In a robot's wrist, a 9 mm wide toothed belt is tightened by a roller on its back, made of two ball bearings side by side (20 × 32 × 7, inner rings up to 23.8), and this post holds them on a flat face with one M4 thread 8.5 deep. The belt's middle runs 14 above the face, the roller's axis must be adjustable by 2 mm to either side of the thread and then stay put under about 250 N, and only the outer end can be reached; 2,500 are built a year.

With a single thread to hold it, the post can do the adjusting itself: its screw hole is 2 mm off centre, so turning the post about the screw shifts the roller. No slot or slide is needed.

It is turned from C45. The foot, 23 across, touches only the bearings' inner rings, and its 7 mm height puts the 14 mm pair centrally on the belt. The bearing seat is 20.01 for a tight fit.

The screw's head sinks into an 8 mm counterbore whose floor is 9 above the face, so an M4 × 16 engages 7 mm. At least 4 mm of wall remains between it and the bearings. Two 3 mm holes in the top take a pin wrench while the screw is tightened. The belt tries to turn the post with 250 N × 2 mm = 0.5 Nm; a screw force of 3 kN holds about 2.5 Nm by friction at the foot.

The part in CadQuery (millimetres):

```python
"""Roller post."""

import cadquery as cq

CLEAR = {3: 3.4, 4: 4.5, 5: 5.5, 6: 6.6, 8: 9, 10: 11, 12: 13.5, 16: 17.5, 20: 22}
BEARINGS = {"6908": (40, 46.5, 62, 12), "6805": (25, 28.8, 37, 7), "6804": (20, 23.8, 32, 7), "6802": (15, 17.9, 24, 5), "688": (8, 10.6, 16, 5), "623": (3, 5.2, 10, 4)}  # 2RS: bore, race, outside, width
ROLLER_SWING = 2
ROLLER_BORE, _, _, ROLLER_W = BEARINGS["6804"]  # two side by side; the least that the back of an HTD 5M belt may run on
ROLLER_FOOT, ROLLER_GRIP = 7, 9  # the post's height under the bearings and under its screw's head
ROLLER_TOP = ROLLER_FOOT + 2 * ROLLER_W
EDGE = 0.3

# the foot, then the seat of the bearings
post = (
    cq.Workplane("XY")
    .circle(23 / 2)
    .extrude(ROLLER_FOOT)
    .edges("%CIRCLE")
    .chamfer(EDGE)
    .faces(">Z")
    .workplane()
    .circle((ROLLER_BORE + 0.01) / 2)
    .extrude(2 * ROLLER_W)
    .faces(">Z")
    .edges()
    .chamfer(EDGE)
)

# screw and screw seat
post = (
    post.faces(">Z")
    .workplane(origin=(0, 0, ROLLER_TOP))
    .pushPoints([(ROLLER_SWING, 0)])
    .cboreHole(CLEAR[4], 8, ROLLER_TOP - ROLLER_GRIP)
)

# for a pin wrench
post = (
    post.faces(">Z")
    .workplane(origin=(0, 0, ROLLER_TOP))
    .pushPoints([(-4, -5), (-4, 5)])
    .hole(3, 5)
)

result = post
```
